This part closes the glass neck of a laboratory flask, and carries the rubber disc that seals it.

All heights are from the neck's rim. The neck has a right-hand thread of one start, 3.175 mm pitch and 1.5 turns, 23.47 to 23.88 mm over the crest and at most 21.74 mm over the wall; its first full crest is 2.2 mm down. The shoulder, which the cap must never touch, is at least 16.03 mm down. The disc is 22 mm across and 2 mm thick, and must lie flat. When tight it is squeezed by 0.4 mm, so its back is 1.6 mm above the rim.

People turn the cap by hand in wet gloves, with up to 2 N m, which pulls 410 N through it. That pull lasts for as long as the flask is stored. The cap also goes through steam at 121 °C, loosened, many times. Yearly need: 60,000.

A lasting 410 N pull and repeated steam favour a resin that neither creeps much nor softens, so the cap is bakelite, compression moulded round a core that unscrews. The bore therefore runs straight to the roof, with no groove behind the thread.

The bore, which is the thread's root, is 24.2 mm across and clears the largest neck by 0.32 mm. It is 16 mm deep, so the mouth stops 14.4 mm below the rim, 1.6 mm short of the nearest shoulder. Below the thread, a plain skirt with a flared mouth guides the cap onto the neck.

The outside is 27.4 mm at the mouth, which leaves a wall of 1.2 to 1.3 mm between the ribs. The corner under the roof has a 1 mm radius to ease its stress; the flat inside it is 22.2 mm across, just enough for the disc. Fifty-two round ribs give grip. They lean inward by 0.6 degrees with the side, so the mould pulls off over the top.

CAD program (CadQuery, mm):

```python
"""Cap, built mouth down: z = 0 is its mouth, 14.4 mm below the neck's rim when tight, and z runs up to the roof.

HEIGHT, THREAD_TOP, THREAD_BOTTOM, LINER_Z and CAP_Z are heights above the flask's foot.
"""

import cadquery as cq
from math import cos, radians, sin, tan

HEIGHT = 115  # to the rim
THREAD_D, PITCH, TURNS = 24, 3.175, 1.5  # nominal
THREAD_PLAY = 0.4  # half off the neck, half into the cap; a loosened cap vents through it
THREAD_DROP = 2.2  # rim to the first full crest
THREAD_TOP = HEIGHT - THREAD_DROP
THREAD_BOTTOM = THREAD_TOP - TURNS * PITCH
LINER_T = 2
SQUEEZE = 0.4  # by the rim at the closing torque
LINER_Z = HEIGHT - SQUEEZE
CAP_D = 27.4
CAP_H = 18.5
EDGE_R = 1.7
BAND_H, BAND_STEP = 0.9, 0.25  # plain band at the mouth
DRAFT = 0.6  # the side is all but upright
RIBS, RIB_R, RIB_H = 52, 0.6, 0.2
RIB_PROUD, RIB_WRAP = 0.1, 115  # a rib runs over the edge and dives into the top
ROOF_T, ROOF_R = 2.5, 1
LEAD_IN, LEAD_IN_ANGLE = 0.5, 25
BORE_D = THREAD_D + THREAD_PLAY / 2  # root of the thread; it takes any 24-410 crest, 23.47 to 23.88
SHELL_R = CAP_D / 2 - BAND_STEP
CAP_DEPTH = CAP_H - ROOF_T
CAP_Z = LINER_Z + LINER_T - CAP_DEPTH


def slope(angle):
    return tan(radians(angle))


def cap_rib():
    """One grip rib, from within the band up the side and over the edge."""
    foot_r, foot_z = SHELL_R + RIB_H - RIB_R, BAND_H / 2
    bend_z = CAP_H + RIB_PROUD - EDGE_R - RIB_H
    chord = 2 * (EDGE_R + RIB_H - RIB_R) * sin(radians(RIB_WRAP / 2))
    chord_angle = radians(90 + DRAFT + RIB_WRAP / 2)
    path = (
        cq.Workplane("XZ")
        .moveTo(foot_r, foot_z)
        .polarLine(bend_z - foot_z, 90 + DRAFT)
        .tangentArcPoint((chord * cos(chord_angle), chord * sin(chord_angle)))
        .wire()
    )
    foot = cq.Plane(origin=(foot_r, 0, foot_z), xDir=(0, 1, 0), normal=(-slope(DRAFT), 0, 1))
    return cq.Workplane(foot).circle(RIB_R).sweep(path)


side_z, thread_z = BAND_H + BAND_STEP, THREAD_BOTTOM - CAP_Z
skirt_r = BORE_D / 2 + (thread_z - LEAD_IN) * slope(DRAFT)
rib = cap_rib().val()

# Shell, band and ribs
shell = (
    cq.Workplane("XZ")
    .polyline([(0, 0), (CAP_D / 2, 0), (CAP_D / 2 - BAND_H * slope(DRAFT), BAND_H), (SHELL_R, side_z),
               (SHELL_R - (CAP_H - side_z) * slope(DRAFT), CAP_H), (0, CAP_H)])
    .close()
    .revolve(360, (0, 0, 0), (0, 1, 0))
    .faces(">Z").edges().fillet(EDGE_R)
)
ribs = cq.Workplane("XY").polarArray(0, 0, 360, RIBS).eachpoint(lambda loc: rib.moved(loc))

# Lead-in, skirt and thread
bore = (
    cq.Workplane("XZ")
    .polyline([(0, 0), (skirt_r + LEAD_IN * slope(LEAD_IN_ANGLE), 0), (skirt_r, LEAD_IN),
               (BORE_D / 2, thread_z), (BORE_D / 2, CAP_DEPTH), (0, CAP_DEPTH)])
    .close()
    .revolve(360, (0, 0, 0), (0, 1, 0))
    .faces(">Z").edges().fillet(ROOF_R)
)

result = shell.union(ribs).cut(bore)
```
